This wheel takes the drive from the motor in a steering servo and slows it by 3.67:1. The motor's pinion has 12 teeth, module 0.3, 20° pressure angle, profile shift +0.4. Its axis is 8.4 mm from yours.

Your wheel is carried by a hardened steel pinion that turns with it. That pinion offers a plain round seat, 3.22 mm across and 2.7 mm long, below a shoulder. With the shoulder as z = 0, the motor pinion's teeth run from z = -2.9 to +0.5 mm. A neighbouring sleeve, 4.02 mm across, stands 9.2 mm from your axis.

It runs at 4,230 rpm and carries 0.13 N·m at stall, in both directions, in grease. Backlash of about 0.04 mm belongs on this wheel. We build 30,000 a year.

Twelve teeth times 3.67 gives 44. The motor pinion is shifted out by 0.4, so I shift the wheel in by 0.4 and the standard 8.4 mm centres hold. The tips come to 13.56 mm across, which clears the neighbouring sleeve by 0.4 mm.

The load is small: 0.13 / 0.0066 = 20 N. On a face 2.5 mm wide, with a form factor of 3, that is about 80 MPa at the tooth root. Case-hardening is not needed, so I use 42CrMo4 bought already tempered. The wheel is turned, reamed and hobbed, with no heat treatment to distort it afterwards.

The bore is 3.20 mm, which gives a 0.02 mm press on the seat and needs no key in so small a hub. The 2.5 mm width stays within the seat and within the pinion's face. The teeth are thinned by 0.04 mm for the backlash, and the edges are broken by 0.15 mm.

CAD program (CadQuery, mm):

```python
"""First wheel. Here z = 0 is its lower face; the pinion's shoulder meets its upper face, at z = 2.5."""

import math
import cadquery as cq

MESHES = [(0.3, 12, 44), (0.4, 10, 36), (0.5, 10, 39), (0.6, 10, 39)]
SHIFT, BACKLASH, PRESSURE_ANGLE = 0.4, 0.04, 20  # pinions are shifted out, wheels in; the wheels take the backlash


def polar(radius, degrees):
    return radius * math.cos(math.radians(degrees)), radius * math.sin(math.radians(degrees))


SEAT_D = [3.2, 4, 4.8]
WHEEL_W = [2.5, 2.5, 4]
GEAR_CHAMFER = 0.15


def tip_d(module, teeth, shift):
    return module * (teeth + 2 + 2 * shift)


def root_d(module, teeth, shift):
    return module * (teeth - 2.5 + 2 * shift)


def tooth_gap(module, teeth, shift, backlash, tip):
    """One gap of involute teeth that reach to the radius tip, on +x, with a round root."""
    angle, pitch = math.radians(PRESSURE_ANGLE), module * teeth / 2
    base, root = pitch * math.cos(angle), root_d(module, teeth, shift) / 2
    tooth = (module * (math.pi / 2 + 2 * shift * math.tan(angle)) - backlash) / (2 * pitch) + math.tan(angle) - angle

    def flank(r, side):
        roll = math.acos(min(base / r, 1))
        return polar(r, side * math.degrees(math.pi / teeth - tooth + math.tan(roll) - roll))

    start = max(base, root + module / 5)
    radii = [start + (tip + module / 20 - start) * (k / 4) ** 1.5 for k in range(5)]
    return (
        cq.Workplane("XY")
        .moveTo(*flank(start, 1))
        .spline([flank(r, 1) for r in radii[1:]], includeCurrent=True)
        .lineTo(tip + module, 0)
        .lineTo(*flank(radii[-1], -1))
        .spline([flank(r, -1) for r in radii[-2::-1]], includeCurrent=True)
        .threePointArc((root, 0), flank(start, 1))
        .close()
    )


def tooth_gaps(module, teeth, shift, backlash, width):
    """All the gaps of a gear; a tooth stands on +x."""
    gap = tooth_gap(module, teeth, shift, backlash, tip_d(module, teeth, shift) / 2).extrude(width).val()
    return cq.Workplane("XY").polarArray(0, 180 / teeth, 360, teeth).eachpoint(lambda loc: gap.moved(loc))


def ring_profile(bore, outside, width, edge=GEAR_CHAMFER):
    """Half section (r, z) of a ring with broken edges."""
    a, b = bore / 2, outside / 2
    return [(a + edge, 0), (b - edge, 0), (b, edge), (b, width - edge), (b - edge, width), (a + edge, width), (a, width - edge), (a, edge)]


def turned(profile):
    return cq.Workplane("XZ").polyline(profile).close().revolve(360, (0, 0), (0, 1))


stage = 0

module, _, teeth = MESHES[stage]
gear = turned(ring_profile(SEAT_D[stage], tip_d(module, teeth, -SHIFT), WHEEL_W[stage]))
gear = gear.cut(tooth_gaps(module, teeth, -SHIFT, BACKLASH, WHEEL_W[stage]))

result = gear
```
